- Carries one end of both gears in a hydraulic pump and seals their sides. The same part serves both ends; 60,000 a year.
- Datum: gear face z = 0, midway between the gear axes at (0, ±10.5); outlet toward +x.
- Gears: tips 24.46, roots 16.6, module 1.75, 25 degrees, 17 wide. Journals 11.99 with 0.8 fillets, 13.6 long; at the front, one runs on out of the pump.
- Bushes 12 x 14 x 12 for an H7 seat; each carries up to 5.2 kN.
- Slides in a 45 mm long chamber: two 24.5 bores joined by a 19 wide waist. Wanted: 0.03 to 0.07 play, 0.12 total float for two blocks.
- Outlet oil, up to 250 bar, must pass the waist to the back.
- A seal on the back starts 7.6 from each axis. Inside it, leaked oil must get from the bushes to the inlet.
- Oil trapped in the mesh must escape, without joining outlet to inlet.

The block is a figure 8 of two 24.47 mm lobes, 13.94 mm long: half of what 45 mm leaves after the gears and the float. With the bush seats open its walls are 5 to 7 mm, which suits die casting in A380. Gear face, outline and seats are then cut in one setting, so they stay square.

The bushes sit 1 mm below the gear face, clear of the journals' fillets, against a 12.8 mm shoulder. Behind them, 2.4 mm channels drain to the inlet. Leaked oil has no other way out, so it cools the bushes.

The waist is rounded at 3.5 mm and leaves 1.3 mm beside the chamber wall for outlet oil.

Two recesses, 5 mm wide and 1.5 mm deep, free the trapped oil. The 4.5 mm land between them is one base pitch seen across the mesh, so they never connect. A 0.8 mm chamfer takes outlet pressure round each rim to 140 degrees, leaving the last teeth to seal.

The model, in CadQuery:

```python
"""Bearing block. Gear face on z = 0, back on top, outlet toward +x. Oil that leaks over the gear face can only leave through the bushes."""

import math
import cadquery as cq

MODULE = 1.75
TEETH = 12
PRESSURE_ANGLE = 25
GEAR_W = 17
CENTRES = MODULE * TEETH
CHAMBER_D = CENTRES + 2 * MODULE
LEAD_ANGLE = 30
BODY_L = 45
WAIST_W = 19
FLOAT, BLOCK_D, BLOCK_WAIST_R = 0.12, CHAMBER_D - 0.03, 3.5
BLOCK_L = (BODY_L - GEAR_W - FLOAT) / 2
BUSH_D = 14
BUSH_SEAT, BUSH_LEAD, SHOULDER_D = 13, 0.3, 12.8
CHANNEL_W, RECESS_W, RECESS_DEPTH, RECESS_R = 2.4, 5, 1.5, 1.5
LAND = math.pi * MODULE * math.cos(math.radians(PRESSURE_ANGLE)) ** 2  # one base pitch, seen across the mesh
RIM_FEED, RIM_FEED_START, RIM_FEED_END = 0.8, -45, 140  # chamfer that takes outlet pressure round to the last two teeth
BORES = [(0, CENTRES / 2), (0, -CENTRES / 2)]
DRAINS = [BORES[0], (-WAIST_W / 2, 0), BORES[1]]  # from the outer end of both bushes to the inlet
LEAD_SLOPE = math.tan(math.radians(LEAD_ANGLE))


def channel(points, z, depth):
    result = cq.Workplane("XY")
    for (x0, y0), (x1, y1) in zip(points, points[1:]):
        length = math.hypot(x1 - x0, y1 - y0)
        angle = math.degrees(math.atan2(y1 - y0, x1 - x0))
        leg = (
            cq.Workplane("XY", origin=((x0 + x1) / 2, (y0 + y1) / 2, z))
            .slot2D(length + CHANNEL_W, CHANNEL_W, angle)
            .extrude(depth)
        )
        result = result.add(leg)
    return result.combine()


def block_blank():
    """A figure 8; its waist leaves an oil channel along each side of the chamber."""
    return (
        cq.Workplane("XY")
        .moveTo(*BORES[0])
        .circle(BLOCK_D / 2)
        .extrude(BLOCK_L)
        .moveTo(*BORES[1])
        .circle(BLOCK_D / 2)
        .extrude(BLOCK_L)
        .edges("|Z")
        .filter(lambda e: abs(e.Center().y) < 0.01)
        .fillet(BLOCK_WAIST_R)
    )


def rim_feeds():
    """A vee along the rim of both lobes, from the outlet's recess to a round end."""
    r = BLOCK_D / 2
    profile = [(r - RIM_FEED, 0), (r + RIM_FEED, 0), (r + RIM_FEED, 2 * RIM_FEED)]
    vee = (
        cq.Workplane("XZ")
        .polyline(profile)
        .close()
        .revolve(RIM_FEED_END - RIM_FEED_START, (0, 0), (0, 1))
        .rotate((0, 0, 0), (0, 0, 1), RIM_FEED_START)
    )
    round_end = (
        cq.Workplane("XZ")
        .polyline(profile)
        .close()
        .revolve(180, (r + RIM_FEED, 1), (r + RIM_FEED, 0))
        .rotate((0, 0, 0), (0, 0, 1), RIM_FEED_END)
    )
    return vee.union(round_end).translate((*BORES[0], 0)).mirror("XZ", union=True)


# recesses that let trapped oil out of the mesh
recesses = (
    cq.Workplane("XY")
    .rarray(LAND + BLOCK_D, 1, 2, 1)
    .rect(BLOCK_D, RECESS_W)
    .extrude(RECESS_DEPTH)
    .edges("|Z")
    .fillet(RECESS_R)
)

block = (
    block_blank()
    .faces("<Z")
    .workplane(origin=(0, 0, 0))
    .pushPoints(BORES)
    .cskHole(BUSH_D, BUSH_D + 2 * BUSH_LEAD * LEAD_SLOPE, 2 * LEAD_ANGLE, depth=BUSH_SEAT)
    .pushPoints(BORES)
    .hole(SHOULDER_D)
    .cut(channel(DRAINS, BUSH_SEAT, BLOCK_L - BUSH_SEAT))
    .cut(recesses)
    .cut(rim_feeds())
)

result = block
```
